- The part turns a toy robot's crank motion into lift, and carries a crossbar with two arms and, above it, an antenna.
- Datum: crank pin at its lowest; x back, y up, z left, in mm.
- Pin: 3 across, on a 5 radius at 250 rpm. It pushes with up to 10 N at mid-stroke if the arms are held.
- Guide: channel 20.4 wide and 2.4 deep, then an opening 14.4 × 2.4 whose top is 29.6 above the datum.
- Crossbar: middle at y 72, runs along z, 10 high, 4 thick over its ridges. Its barbs and stops are 4.55 apart. Between them it has springy lands, 10.35 high over both when free, which must be pressed in by 0.2 to grip.
- Antenna: a tab 9.9 high, 0.5 thick, enters along z at x 2.4, y 143.
- Headroom: a ceiling 173.8 above the datum, less the 10 stroke.
- Carried mass: about 10 g.
- Yearly need: 50,000.

A flat blade suits the shallow channel: 14 mm wide and 2 mm thick, with 0.2 mm free on each face. It is moulded in ABS, parted through its middle.

The foot widens to 20 mm to hold a cross slot, 3.2 mm high and 13.8 mm long. The pin can swing its full 5 mm each way there, so only the up-and-down part of its motion reaches the bar. Under the slot 2.6 mm of material remains. With 10 N across the slot that strip sees about 15 MPa (34.5 N mm / 2.25 mm³).

At y 72 a collar 4.4 mm thick surrounds the crossbar's hole. It fits the 4.55 mm between barbs and stops, and steadies the crossbar better than a 2 mm plate.

Above the collar a rib, 1.5 × 1.2 mm, stiffens the blade sideways by over 40 %. The blade ends at y 162, so it stays under the ceiling at the top of the stroke. A 1.2 × 10 mm slot takes the antenna's tab.

CAD program (build123d, mm):

```python
"""Upright. The crank pin is at the origin."""

from build123d import *

PLAY = 0.2
CORNER = 0.5
MARK_DEPTH = 0.15  # left by the ejector pins
LATCH_PLAY = 0.15  # added to the width and height of the crossbar's hole
DRAFT = 1
CRANK_R = 5
PIN_D = 3
BLADE_W, BLADE_T, BLADE_TOP, BLADE_RIB = 14, 2, 162, (1.5, 1.2)
FOOT_W, FOOT_BELOW, FOOT_ABOVE = 20, 4.2, 14
CROSSBAR_H = 10
CROSSBAR_T = 3
CROSSBAR_UP = 72
RIDGE_H = 0.5
BAR_MARK_D = 4
BLADE_MARKS = [(-3.6, up) for up in (55, 100, 145)]
SLEEVE = 1.2  # the collar round the crossbar: its wall, and how far it stands out
ANTENNA_SLOT_UP, ANTENNA_SLOT_X, ANTENNA_SLOT = 143, 2.4, (1.2, 10)


def drafted(outline, z0, z1, draft=DRAFT):
    """An outline of the XY plane, true at z0 and narrowing by the draft on its way up or down to z1."""
    with BuildPart() as pad:
        extrude(outline, abs(z1 - z0), dir=(0, 0, 1), taper=draft)
        if z1 < z0:
            mirror(about=Plane.XY, mode=Mode.REPLACE)
    return pad.part.moved(Location((0, 0, z0)))


def outline(*corners):
    """A polygon whose face looks up."""
    with BuildSketch() as plan:
        Polygon(*(corners if area(corners) > 0 else corners[::-1]), align=None)
    return plan.sketch


def area(corners):
    return sum(a[0] * b[1] - b[0] * a[1] for a, b in zip(corners, [*corners[1:], corners[0]])) / 2


def block(x0, x1, y0, y1, z0, z1, draft=DRAFT):
    """A rib, pad or pocket with draft."""
    return drafted(outline((x0, y0), (x1, y0), (x1, y1), (x0, y1)), z0, z1, draft)


CROSSBAR_THICK = CROSSBAR_T + 2 * RIDGE_H  # over its ridges
SLEEVE_HALF = BLADE_T / 2 + SLEEVE

with BuildPart() as bar:
    with BuildSketch():
        with Locations((0, BLADE_TOP / 2)):
            SlotOverall(BLADE_TOP, BLADE_W, rotation=90)
    extrude(amount=BLADE_T / 2, both=True)
    fillet(bar.edges().filter_by(Plane.XY), CORNER)
    with BuildSketch():
        with Locations((0, (FOOT_ABOVE - FOOT_BELOW) / 2)):
            RectangleRounded(FOOT_W, FOOT_ABOVE + FOOT_BELOW, 1.5)
    extrude(amount=BLADE_T / 2, both=True)
    with BuildSketch(Plane.XY.offset(BLADE_T / 2)):
        with Locations(BLADE_MARKS):
            Circle(BAR_MARK_D / 2)
    extrude(amount=-MARK_DEPTH, mode=Mode.SUBTRACT)
    with BuildSketch():
        with Locations((0, CROSSBAR_UP)):
            RectangleRounded(CROSSBAR_THICK + 2 * SLEEVE, CROSSBAR_H + 2 * SLEEVE, SLEEVE)
    extrude(amount=SLEEVE_HALF, both=True)
    add(block(-BLADE_RIB[0] / 2, BLADE_RIB[0] / 2, CROSSBAR_UP, BLADE_TOP - 2, BLADE_T / 2, BLADE_T / 2 + BLADE_RIB[1], 5))
    with BuildSketch():
        SlotCenterToCenter(2 * CRANK_R + 0.6, PIN_D + PLAY)  # the yoke
        with Locations((0, CROSSBAR_UP)):
            Rectangle(CROSSBAR_THICK + LATCH_PLAY, CROSSBAR_H + LATCH_PLAY)
        with Locations((ANTENNA_SLOT_X, ANTENNA_SLOT_UP)):
            Rectangle(*ANTENNA_SLOT)
    extrude(amount=SLEEVE_HALF, both=True, mode=Mode.SUBTRACT)

result = bar.part
```
